- Nose of a robotic mower's outer shell; takes head-on collisions and lets the dock's tongue in.
- Datum: floor under the rear axle's middle; x right, y forward, z up.
- Outer surface: continues the shell's given surface, nose at y 553. Keep z 52 free below.
- Seam with the shell, seen from the side: (y, z) from (436, 20) by (470, 130) and (505, 184) to the nose at z 187.
- Shell: downward-facing screw bosses at (±84, 518, 174) and (±170, 494, 172). In each side of the skirt a flange faces forward at y 451, with a screw hole at x ±265, z 80.
- Dock tongue: on the centre line at z 153. Its contacts stand behind, within x ±42, up to y 509.
- Collision: 17.7 kg at 0.6 m/s.
- Sun, frost, stones.
- 8,000 a year.

A collision carries ½ × 17.7 × 0.6² = 3.2 J. If the nose gives 30 mm, the peak force is 2 × 3.2 / 0.03 = about 210 N, so the part should flex rather than resist. I make it a 3 mm skin in ASA, which keeps its colour outdoors. The 30 mm is an estimate to be tested.

A nose pushed in spreads its ends outward, and they would slip off the seam. So a boss in each end bears on the skirt's flange and is screwed to it from behind. Four lugs hang the upper edge from the shell's bosses.

The hem tucks in under the nose, so the tool opens forward. The lugs' screw slots are open to the rear along the same line and need no slides. The dock's mouth is a funnel that narrows to about 113 × 45 mm at y 532, which guides the tongue and still passes round the contacts when the nose is pushed in. Five upright ribs stand on the hem.

The part in CadQuery (millimetres):

```python
"""Front bumper."""

import math
import cadquery as cq

WALL = 3  # shell, bumpers and chassis
SEAM = 0.4  # half the gap between two panels
SKIRT_Z = 52
HULL = [
    ((0, -170), 8, (0, -190, 160), (0, -203, 175), (0, -171, 262), 30, (0, -135, 268), (0, -122, 270), 5, (0, -103, 273)),
    ((60, -170), 8, (60, -190, 160), (60, -203, 175), (60, -171, 262), 30, (52, -135, 268), (48, -122, 270), 5, (35, -103, 273)),
    ((120, -167), 8, (125, -186, 156), (127, -199, 171), (122, -171, 261), 30, (108, -133, 268), (100, -121, 270), 5, (70, -101, 273)),
    ((172, -162), 9, (176, -179, 150), (180, -191, 165), (171, -167, 259), 32, (149, -126, 268), (136, -115, 271), 5, (95, -95, 275)),
    ((188, -160), 9, (192, -176, 147), (196, -188, 162), (187, -165, 258), 32, (161, -123, 268), (147, -113, 271), 5, (102, -93, 275)),
    ((195, -159), 0, (203, -173, 145), (207, -185, 160), (199, -162, 257), 33, (170, -120, 268), (155, -110, 271), 5, (107, -91, 275)),
    ((208, -155), 0, (223, -166, 142), (227, -178, 157), (222, -155, 254), 34, (186, -112, 267), (169, -103, 271), 5, (115, -86, 276)),
    ((221, -149), 0, (240, -157, 140), (243, -169, 155), (238, -146, 253), 34, (196, -104, 267), (176, -96, 272), 5, (119, -80, 277)),
    ((226, -147), 0, (245, -154, 139), (248, -166, 153), (244, -141, 252), 34, (199, -100, 267), (179, -92, 272), 5, (121, -77, 277)),
    ((231, -151), 0, (250, -161, 138), (252, -162, 152), (249, -136, 251), 34, (202, -96, 267), (181, -88, 272), 5, (122, -74, 277)),
    ((236, -142), 0, (256, -153, 139), (258, -154, 153), (255, -127, 251), 34, (205, -90, 267), (183, -83, 272), 5, (123, -70, 277)),
    ((239, -120), 0, (263, -131, 142), (266, -132, 158), (261, -104, 251), 34, (210, -77, 268), (187, -72, 273), 5, (126, -59, 278)),
    ((252, -75), 0, (270, -75, 165), (271, -75, 195), (264, -60, 252), 32, (215, -46, 269), (193, -42, 274), 5, (132, -34, 280)),
    ((281, -20), 0, (279, -18, 185), (269, -15, 220), (265, -12, 254), 30, (219, -5, 270), (198, -3, 274), 5, (140, 0, 281)),
    ((288, 15), 0, (283, 17, 180), (270, 22, 216), (267, 34, 254), 28, (223, 38, 269), (203, 41, 273), 5, (147, 40, 280)),
    ((289, 40), 0, (285, 40, 165), (272, 45, 200), (269, 70, 248), 24, (229, 76, 261), (209, 77, 266), 5, (155, 74, 274)),
    ((290, 65), 0, (286, 65, 140), (274, 72, 174), (271, 102, 226), 22, (238, 114, 236), (220, 115, 244), 5, (168, 112, 256)),
    ((290, 95), 0, (288, 98, 105), (276, 106, 140), (273, 138, 192), 18, (246, 152, 200), (233, 152, 216), 7, (185, 150, 232)),
    ((290, 130), 0, (289, 135, 68), (279, 142, 98), (276, 172, 146), 15, (250, 186, 153), (239, 186, 207), 14, (190, 186, 226)),
    ((290, 160), 0, (289, 162, 56), (281, 166, 74), (279, 203, 104), 11, (251, 212, 119), (239, 212, 204), 16, (192, 212, 223)),
    ((290, 190), 0, (289, 192, 56), (282, 194, 73), (280, 222, 101), 8, (251, 228, 116), (239, 230, 203), 16, (192, 230, 221)),
    ((290, 235), 0, (289, 235, 55), (283, 235, 69), (282, 250, 101), 6, (251, 254, 115), (239, 256, 201), 16, (193, 256, 218)),
    ((290, 280), 0, (289, 280, 53), (285, 280, 65), (284, 295, 100), 6, (250, 295, 114), (238, 295, 198), 16, (193, 290, 215)),
    ((290, 345), 0, (289, 345, 50), (287, 345, 60), (285, 350, 98), 6, (250, 348, 112), (237, 345, 194), 16, (193, 328, 211)),
    ((290, 370), 0, (289, 370, 50), (287, 370, 59), (285, 368, 98), 6, (250, 366, 112), (236, 372, 191), 16, (193, 344, 209)),
    ((289, 385), 0, (288, 385, 50), (287, 385, 58), (285, 382, 112), 6, (252, 380, 126), (237, 381, 190), 16, (194, 352, 210)),
    ((289, 398), 0, (288, 398, 50), (287, 398, 58), (284, 394, 130), 6, (255, 390, 142), (245, 388, 190), 16, (198, 360, 216)),
    ((288, 412), 0, (287, 412, 50), (286, 412, 58), (283, 406, 143), 6, (255, 402, 154), (245, 398, 191), 16, (198, 372, 218)),
    ((285, 437), 0, (284, 437, 50), (283, 437, 58), (280, 432, 143), 7, (252, 425, 154), (241, 421, 191), 16, (194, 400, 219)),
    ((272, 472), 0, (272, 473, 52), (271, 474, 66), (268, 472, 139), 8, (241, 462, 150), (229, 456, 192), 16, (182, 430, 220)),
    ((242, 502), 0, (246, 506, 54), (250, 512, 76), (246, 509, 130), 9, (219, 496, 146), (207, 490, 193), 16, (160, 446, 221)),
    ((195, 523), 0, (198, 529, 56), (202, 537, 82), (200, 535, 121), 10, (180, 524, 143), (170, 517, 194), 15, (128, 452, 224)),
    ((125, 534), 0, (126, 541, 56), (128, 550, 84), (127, 549, 116), 10, (120, 544, 140), (115, 535, 194), 13, (88, 450, 226)),
    ((60, 537), 0, (60, 544, 56), (60, 553, 84), (60, 553, 114), 10, (60, 550, 140), (58, 543, 193), 12, (44, 450, 226)),
    ((0, 537), 0, (0, 544, 56), (0, 553, 84), (0, 553, 114), 10, (0, 550, 140), (0, 543, 193), 12, (0, 450, 226)),
]
HULL_FOOT_Z, HULL_HEM_Z, HULL_TOP_Z = 36, 86, 255
FRONT_BUMPER = [(600, 20), (600, 187), (505, 184, 14), (470, 130, 90), (436, 20)]  # (y, z)
CHARGE_SLOT = [(565, 66, 68, 112, 180), (532, 56, 57, 131, 176)]
CHIN_RIBS = [(0, 551), (85, 550), (170, 540)]
FRONT_BUMPER_SCREWS = [(84, 518, 174), (170, 494, 172)]
END_SCREW = (265, 80)
END_FLANGE_Y = 451
BOSS, PILOT, CLEAR = 7.2, 2.8, 4.2  # for thread-forming screws of 3.5
LAP = 7  # how far the right half of a room reaches over the middle
LUG = 2.5  # what the shell's screws clamp


def contour(corners, plane, grow=0.0):
    """A closed wire on the plane, through the corners (u, v, radius) of a convex outline, moved outward by grow."""
    points = [cq.Vector(*c[:2]) for c in corners]
    edges, ends = [], []
    for k, corner in enumerate(corners):
        u = (points[k] - points[k - 1]).normalized()
        v = (points[(k + 1) % len(points)] - points[k]).normalized()
        at = points[k] + (u + v).cross(cq.Vector(0, 0, 1)) * (grow / (1 + u.dot(v)))
        if len(corner) < 3:
            ends.append((at, u, at))
            continue
        reach = (corner[2] + grow) * math.tan(u.getAngle(v) / 2)
        ends.append((at - u * reach, u, at + v * reach))
    for k, (start, way, end) in enumerate(ends):
        if start is not end:
            edges.append(cq.Edge.makeTangentArc(start, way, end))
        edges.append(cq.Edge.makeLine(end, ends[(k + 1) % len(ends)][0]))
    return cq.Wire.assembleEdges(edges).moved(cq.Location(plane))


def slab(low, high, more=0):
    """A layer that is wider and longer than the whole mower."""
    return cq.Workplane("XY", origin=(0, 170, low)).box(700 + more, 840 + more, high - low, centered=(True, True, False))


def twins(shape):
    return [shape, shape.mirror("YZ")]


def right_of(solid, x=0.0):
    left = cq.Workplane("XY", origin=(x - 500, -600, -200)).box(500, 1400, 700, centered=False)
    return cq.Workplane(obj=solid).cut(left)


def both_sides(half):
    """The whole of a piece that is symmetric, from its right half."""
    faces = half.faces("not <X").vals()
    return cq.Solid.makeSolid(cq.Shell.makeShell([twin for f in faces for twin in twins(f)]))


def funnel(sections, radius, grow=0.0):
    """A duct along y through sections (y, half width below, half width above, lower edge, upper edge)."""
    wires = []
    for y, a, b, low, high in sections:
        corners = [(-a, low, radius), (a, low, radius), (b, high, radius / 2), (-b, high, radius / 2)]
        wires.append(contour(corners, cq.Plane.named("XZ", (0, y, 0)), grow))
    return cq.Solid.makeLoft(wires, True)


def flip(p):
    return cq.Vector(-p.x, p.y, p.z)


def blended(corners, blends):
    """The control points of a line through the corners, each rounded over its blend."""
    points = [corners[0]]
    for a, p, b, blend in zip(corners, corners[1:], corners[2:], blends):
        for q in (a, b):
            points.append(p + (q - p).normalized() * min(0.55 * blend, 0.4 * (q - p).Length))
    return points + [corners[-1]]


def mean_way(ways):
    return sum((w.normalized() for w in ways), cq.Vector(0, 0, 0)) * (1 / len(ways))


def inset(net, depth):
    """The net of control points of the surface that lies depth under the given one."""
    ribs = []
    for before, rib, after in zip(net, net[1:], net[2:]):
        ribs.append([])
        for j, p in enumerate(rib):
            near = rib[max(j - 1, 0):j + 2]
            up = mean_way([b - a for a, b in zip(near, near[1:])])
            on = mean_way([p - before[j], after[j] - p])
            ribs[-1].append(p - on.cross(up).normalized() * (depth / math.sqrt(up.Length * on.Length)))
    return ribs


def closed(ribs):
    """The ribs of the right side, with the next one over the middle at either end."""
    return [[flip(p) for p in ribs[1]], *ribs, [flip(p) for p in ribs[-2]]]


def faired(net):
    """Ribs at and between the given ones, on a smooth run from the second to the last but one."""
    ribs = []
    for a, b, c in zip(net, net[1:], net[2:]):
        ribs.append([(p + q) * 0.5 for p, q in zip(a, b)])
        ribs.append([(p + q * 6 + r) * 0.125 for p, q, r in zip(a, b, c)])
    return ribs[1:]


def curve(points, steps=6):
    """A smooth line along parabolas that meet halfway between the control points."""
    joints = [(a + b) * 0.5 for a, b in zip(points[1:-2], points[2:-1])]
    joints = [points[0], *joints, points[-1]]
    line = []
    for a, p, b in zip(joints, points[1:-1], joints[1:]):
        for t in (k / steps for k in range(steps)):
            line.append(a * (1 - t) ** 2 + p * (2 * t * (1 - t)) + b * t**2)
    line.append(points[-1])
    return cq.Wire.assembleEdges([cq.Edge.makeSpline(line, parameters=[k / steps for k in range(len(line))])])


def hull(depth=0.0):
    """Skirt, sills, fenders and nose deck, depth under the outer surface."""
    net = []
    for foot, drawn_in, tuck, crease, edge, edge_blend, root, shoulder, shoulder_blend, end in HULL:
        foot, tuck = cq.Vector(*foot, HULL_FOOT_Z), cq.Vector(*tuck)
        hem = foot + (tuck - foot) * min((HULL_HEM_Z - foot.z) / (tuck.z - foot.z), 0.5)
        top = cq.Vector(end[0] * 0.3, 20 + end[1] * 0.85, HULL_TOP_Z)
        upper = [cq.Vector(*p) for p in (crease, edge, root, shoulder, end)]
        corners = [foot + cq.Vector(0, drawn_in * 1.6, 0), hem, tuck, *upper, top]
        net.append(blended(corners, (3, 5, 4, edge_blend, 7, shoulder_blend, 8)))
    ribs = faired(closed(inset(closed(net), depth)))
    for rib in ribs:
        rib[0].z, rib[-1].z = HULL_FOOT_Z - depth, HULL_TOP_Z - depth
    skin = cq.Solid.makeLoft([curve(rib) for rib in ribs])
    sides = twins(cq.Workplane(obj=skin).faces("%BSPLINE").val())
    caps = [
        cq.Face.makeFromWires(cq.Wire.assembleEdges([cq.Workplane(obj=s).edges(level).val() for s in sides]))
        for level in ("<Z", ">Z")
    ]
    return cq.Solid.makeSolid(cq.Shell.makeShell(sides + caps))


def end_boss(length=34, depth=35, draft=0.5):
    """The screw boss at the bumper's end, from its open face forward, with its pilot hole."""
    place, way = cq.Vector(END_SCREW[0], END_FLANGE_Y, END_SCREW[1]), cq.Vector(0, 1, 0)
    slope = math.tan(math.radians(draft))
    pilot = cq.Solid.makeCone(PILOT / 2, PILOT / 2 - depth * slope, depth, place, way)
    return cq.Workplane(obj=cq.Solid.makeCone(BOSS / 2, BOSS / 2 + length * slope, length, place, way)).cut(pilot)


def bumper_lug(x, y, z):
    """A shelf that reaches in from the bumper's wall, slotted for its screw."""
    # The slot opens along the mould's pull
    outline = [(u * (CLEAR / 2 + v / 40), -v) for u, v in ((-1, -2.5), (1, -2.5), (1, 16), (-1, 16))]
    slot = cq.Workplane("XY", origin=(x, y, z - 5)).polyline(outline).close().extrude(6).edges("|Z").fillet(2)
    shelf = cq.Workplane("XZ", origin=(x, y + 43, z - LUG / 2)).rect(20, LUG + 0.8).extrude(50, taper=0.6)
    return shelf.cut(slot)


def through(sections, more):
    """A duct's sections, with the last one moved on by more."""
    return [*sections[:-1], (sections[-1][0] + more, *sections[-1][1:])]


def beside(zone, *cuts):
    """All that lies outside a bumper's zone."""
    wire = contour(zone, cq.Plane.named("YZ", (-370, 0, 0)), -SEAM)
    inside = cq.Workplane(obj=cq.Solid.extrudeLinear(wire, [], cq.Vector(740, 0, 0)))
    for cut in cuts:
        inside = inside.cut(cut)
    return slab(0, 345).cut(inside)


def skid_rib(x, y):
    """A rib on the bumper's hem."""
    outline = [(y - 3, SKIRT_Z - 2), (y - 16, SKIRT_Z - 2), (y - 4, HULL_HEM_Z), (y + 1.5, HULL_HEM_Z)]
    start = max(x - 1, 0)
    return cq.Workplane("YZ", origin=(start, 0, 0)).polyline(outline).close().extrude(x + 1 - start)


outside = right_of(hull())
for place in CHIN_RIBS:
    outside = outside.union(skid_rib(*place))
outside = outside.cut(funnel(through(CHARGE_SLOT, -1), 8))

room = (
    right_of(hull(WALL), -LAP)
    .cut(funnel(CHARGE_SLOT, 8, WALL))
    .union(beside(FRONT_BUMPER, slab(-10, SKIRT_Z, 20)))
)
# The lugs and the end's boss reach back past the seam, inside the shell
for screw in FRONT_BUMPER_SCREWS:
    room = room.cut(bumper_lug(*screw))
room = room.cut(end_boss())

bumper = outside.cut(room)

result = cq.Workplane(obj=both_sides(bumper))
```
